Each arm of a spraying drone ends in two motors, one above and one below its tube. Two identical brackets, one turned over, hold them. That makes 1,600 brackets a year.

Datum: where rotor axis and tube axis cross; x points outward along the arm.
- Tube: 45 outside, ends at x = −52.5, with a 6 mm dowel hole through it at x = −72.
- Motor: seats 46 from the tube's axis; 42 mm pilot, four M5 screws on a 62 circle, entered from inside the bracket.
- End cover: two M4 screws at x = 42, y = ±14, 31 from the tube's axis. Ahead of the axis it leaves a radius of 52.
- Side ties between the brackets: one M4 thread in each side face, 38 out and 33 high, at x = −42 on one side and x = 16 on the other.
- Load: 325 N of thrust and 28 N m from each motor.
- Rain, dust, chemicals.

The motor's pilot and the tube's bore must be square to each other, so both would need machining even on a casting. At 1,600 a year I mill the whole bracket from 6061-T6 and save the die.

It is a box with a 6 mm top plate under the motor and 4 mm side walls, cut open low at the sides to save weight. Behind it is half a clamp, 40 mm long. Each half stops 0.4 mm short of the middle, so the screws grip the tube before the halves meet.

One ear has clearance holes and the other M5 threads, so that a bracket turned over fits its twin. Thrust tries to pry the clamp open about its rear end: 325 × 92 / 33.6 = 890 N on the front pair of screws, 445 N each even without the side ties. That is little for an M5. A dowel stops the bracket from turning on the tube.

CAD program (build123d, mm):

```python
"""Motor mount. The upper half; the lower is the same piece turned over."""

import math
from build123d import *

CLEAR = {3: 3.4, 4: 4.5, 5: 5.5, 6: 6.6, 8: 9}  # ISO 273 clearance holes
PIN_HOLE = {6: 5.98, 8: 7.98}  # reamed for a dowel that is pressed in, with retaining compound
GAP = 0.4  # each half of a split clamp stands so far off the middle
LEAD = 0.5  # lead-in of bores and spigots
TUBE_D = 45
MOUNT_H, MOUNT_PLATE, MOUNT_HALF, MOUNT_NOSE = 46, 6, 38, 42
MOUNT_CLAMP, MOUNT_EAR, MOUNT_BOLTS, MOUNT_BOLT_Y, MOUNT_DOWEL = (-92, -52), 10, (-83, -61), 33, -72
COVER_SCREW = (14, 31)
BRACE_EYES = [(-42, 33), (16, -33)]
MOTOR_PCD = 62
MOTOR_PILOT = 42
DOWN = (Align.CENTER, Align.CENTER, Align.MAX)
X, Y, Z = Vector(1, 0, 0), Vector(0, 1, 0), Vector(0, 0, 1)


def polar(r, angle):
    return r * math.cos(math.radians(angle)), r * math.sin(math.radians(angle))


def at(point, out=Z, x=None):
    """A place whose z points out of a face."""
    return Location(Plane(origin=point, z_dir=out, x_dir=x) if x else Plane(origin=point, z_dir=out))


def on(points, z, out=Z):
    return [at((x, y, z), out) for x, y in points]


def outline(corners):
    """A sketch through corners (x, y) or (x, y, radius)."""
    if sum(a[0] * b[1] - b[0] * a[1] for a, b in zip(corners, [*corners[1:], corners[0]])) < 0:
        corners = corners[::-1]
    with BuildSketch() as flat:
        Polygon(*[c[:2] for c in corners], align=None)
        for x, y, r in (c for c in corners if len(c) > 2 and c[2]):
            fillet(flat.vertices().sort_by_distance((x, y, 0))[0], r)
    return flat.sketch


def slab(corners, low, high, plane=Plane.XY, mode=Mode.ADD):
    extrude(plane.offset(low) * outline(corners), high - low, dir=plane.z_dir, mode=mode)


def oblong(x0, x1, y0, y1, r=0):
    return [(x0, y0, r), (x1, y0, r), (x1, y1, r), (x0, y1, r)]


def block(x0, x1, y0, y1, z0, z1, r=0, plane=Plane.XY, mode=Mode.ADD):
    slab(oblong(x0, x1, y0, y1, r), min(z0, z1), max(z0, z1), plane, mode)


def drill(places, d, depth, lead=0):
    with Locations(*places):
        Cylinder(d / 2, depth, align=DOWN, mode=Mode.SUBTRACT)
        if lead:
            Cone(d / 2, d / 2 + lead, lead, align=DOWN, mode=Mode.SUBTRACT)


MOTOR_SCREWS = [polar(MOTOR_PCD / 2, 45 + 90 * k) for k in range(4)]

tail, stop = MOUNT_CLAMP
h, w, nose = MOUNT_H, MOUNT_HALF, MOUNT_NOSE
with BuildPart() as mount:
    slab([(stop, -w), (26, -w, 8), (nose, -22, 8), (nose, 22, 8), (26, w, 8), (stop, w)], GAP, h)
    slab([(stop + 6, 4 - w, 9), (23, 4 - w, 9), (nose - 10, -24, 9), (nose - 10, 24, 9), (23, w - 4, 9), (stop + 6, w - 4, 9)], 0, h - MOUNT_PLATE, mode=Mode.SUBTRACT)
    block(-36, 14, -w, w, 0, 24, mode=Mode.SUBTRACT)
    with BuildSketch(Plane.YZ.offset(tail)) as clamp:
        Circle(TUBE_D / 2 + 4)
        Rectangle(2 * w, 2 * MOUNT_EAR)
        fillet([v for v in clamp.vertices() if v.Y > 1 and abs(v.X) < w - 1], 6.2)
        split(bisect_by=Plane.XZ.offset(-GAP), keep=Keep.BOTTOM)
    extrude(amount=stop - tail)
    drill([at((tail, 0, 0), -X)], TUBE_D, stop - tail)
    drill([at((stop, 0, 0), -X)], TUBE_D - 9, 6)
    drill([Pos(0, 0, h)], MOTOR_PILOT, MOUNT_PLATE, LEAD)
    drill(on(MOTOR_SCREWS, h), CLEAR[5], MOUNT_PLATE)
    drill(on([(x, MOUNT_BOLT_Y) for x in MOUNT_BOLTS], MOUNT_EAR), CLEAR[5], MOUNT_EAR)
    drill(on([(x, -MOUNT_BOLT_Y) for x in MOUNT_BOLTS], MOUNT_EAR), 5, MOUNT_EAR)
    drill(on([(MOUNT_DOWEL, 0)], 28), PIN_HOLE[6], 10)
    drill([at((nose, s * COVER_SCREW[0], COVER_SCREW[1]), X) for s in (1, -1)], 4, 10)
    drill([at((x, math.copysign(w, z), abs(z)), Y * z) for x, z in BRACE_EYES], 4, 9)

result = mount.part
```
